In a servo's reduction train this compound gear spins at up to 2,400 rpm on a fixed 1.5 mm steel pin. Taking its underside as height 0, a brass pinion (10 teeth, module 0.25, shift +0.45, dedendum 1.5 modules) drives it from 9.0 mm away at heights 0 to 2.4 with 1.9 N and must turn it 6.2 times slower; it drives an acetal wheel of 50 teeth, module 0.3, shift -0.35, also 9.0 mm away, at heights 1.3 to 3.0 with 9 N. A boss 3.4 mm across carries it from below at height -0.1, the case's deck lies under the wheel at -0.2, another gear starts at height 3.3, damp air must not jam it, and 200,000 are made yearly.

The loads are small and the speed is high, so the gear is plain nylon, which runs quietly against brass and acetal with grease.

The ratio needs 62 teeth. That wheel is only 1.0 thick, which leaves 0.3 below the acetal wheel. The 10-tooth pinion above it ends at height 3.2, 0.1 short of the next gear.

Nylon grows in damp air, so the wheel has 0.45 modules (0.11 mm) of backlash and roots 1.5 modules deep. Tips and roots clear by 0.125 mm, and 0.125 / 7.89 allows about 1.6 % of swelling at nominal centres. Soaked through, it would drag.

The bore is 1.53 for the 1.5 pin, with a flared mouth below. A ring dish 0.3 deep in the underside takes the gate, so its stub cannot rub. Both tooth rows and the bore are moulded in one half and stay concentric.

CAD program (FreeCAD, mm):

```python
"""First gear."""

from math import acos, cos, pi, radians, sin, tan
import FreeCAD as App
import Part
from FreeCAD import Vector

LEAD_IN = 0.3
DEDENDUM = 1.2
# Each mesh: module, pinion teeth, wheel teeth, profile shift (plus on the pinion, minus on the wheel), thinning of the pinion's teeth, backlash, dedendum; the last four in modules
# The MPa are the root stress of pinion / wheel in a stall at 6 V, on one tooth, with all play taken up and no notch factor
MESH_1 = (0.25, 10, 62, 0.45, 0.0, 0.45, 1.5)  # 18 / 30 MPa; the backlash and the deep roots leave the nylon wheel room to swell
MESH_2 = (0.3, 10, 50, 0.35, 0.05, 0.15, DEDENDUM)  # 32 / 41 MPa
PRESSURE_ANGLE = 20
ROOT_ROUND = 0.36  # in modules; the round root meets the flank so high up
GEAR_BORE = 1.53
GEAR_1_FACE = 1.0
GEAR_1_H = 3.2
GEAR_1_DISH = (4.0, 13.0, 0.3)  # inner and outer diameter, depth


def edges_at(piece, z):
    """The edges that lie level at height z."""
    return [e for e in piece.Edges if abs(e.BoundBox.ZMin - z) < 0.01 and abs(e.BoundBox.ZMax - z) < 0.01]


def spline(points):
    curve = Part.BSplineCurve()
    curve.interpolate(points)
    return curve.toShape()


def teeth(module, count, shift, thinning, dedendum):
    """Involute spur teeth with round roots, the first on +x."""
    alpha = radians(PRESSURE_ANGLE)
    pitch = module * count / 2
    base, root, tip = pitch * cos(alpha), pitch + module * (shift - dedendum), pitch + module * (shift + 1)

    def half_angle(r):
        roll = acos(min(base / r, 1))
        return (pi / 2 + 2 * shift * tan(alpha) - thinning) / count + (tan(alpha) - alpha) - (tan(roll) - roll)

    def polar(r, angle):
        return Vector(r * cos(angle), r * sin(angle), 0)

    foot = root + module * ROOT_ROUND
    radii, step = [foot + (tip - foot) * k / 6 for k in range(7)], 2 * pi / count
    edges = []
    for angle in (k * step for k in range(count)):
        rising = [polar(r, angle - half_angle(r)) for r in radii]
        falling = [polar(r, angle + half_angle(r)) for r in reversed(radii)]
        edges += [
            spline(rising),
            Part.Arc(rising[-1], polar(tip, angle), falling[0]).toShape(),
            spline(falling),
            Part.Arc(falling[-1], polar(root, angle + step / 2), polar(foot, angle + step - half_angle(foot))).toShape(),
        ]
    return Part.Face(Part.Wire(edges))


def pinion_teeth(mesh):
    return teeth(mesh[0], mesh[1], mesh[3], mesh[4], mesh[6])


def wheel_teeth(mesh):
    return teeth(mesh[0], mesh[2], -mesh[3], mesh[5] - mesh[4], mesh[6])


gear = wheel_teeth(MESH_1).extrude(Vector(0, 0, GEAR_1_FACE))
# The dish in the underside takes the gate
dish = Part.makeCylinder(GEAR_1_DISH[1] / 2, GEAR_1_DISH[2]).cut(Part.makeCylinder(GEAR_1_DISH[0] / 2, GEAR_1_DISH[2]))
gear = gear.cut(dish)
gear = gear.makeFillet(0.2, edges_at(gear, GEAR_1_DISH[2]))
pinion = pinion_teeth(MESH_2).extrude(Vector(0, 0, GEAR_1_H - GEAR_1_FACE))
pinion.translate(Vector(0, 0, GEAR_1_FACE))
gear = gear.fuse(pinion).removeSplitter()
gear = gear.cut(Part.makeCylinder(GEAR_BORE / 2, GEAR_1_H))
gear = gear.cut(Part.makeCone(GEAR_BORE / 2 + LEAD_IN, GEAR_BORE / 2, LEAD_IN))

result = gear
Part.show(result)
```
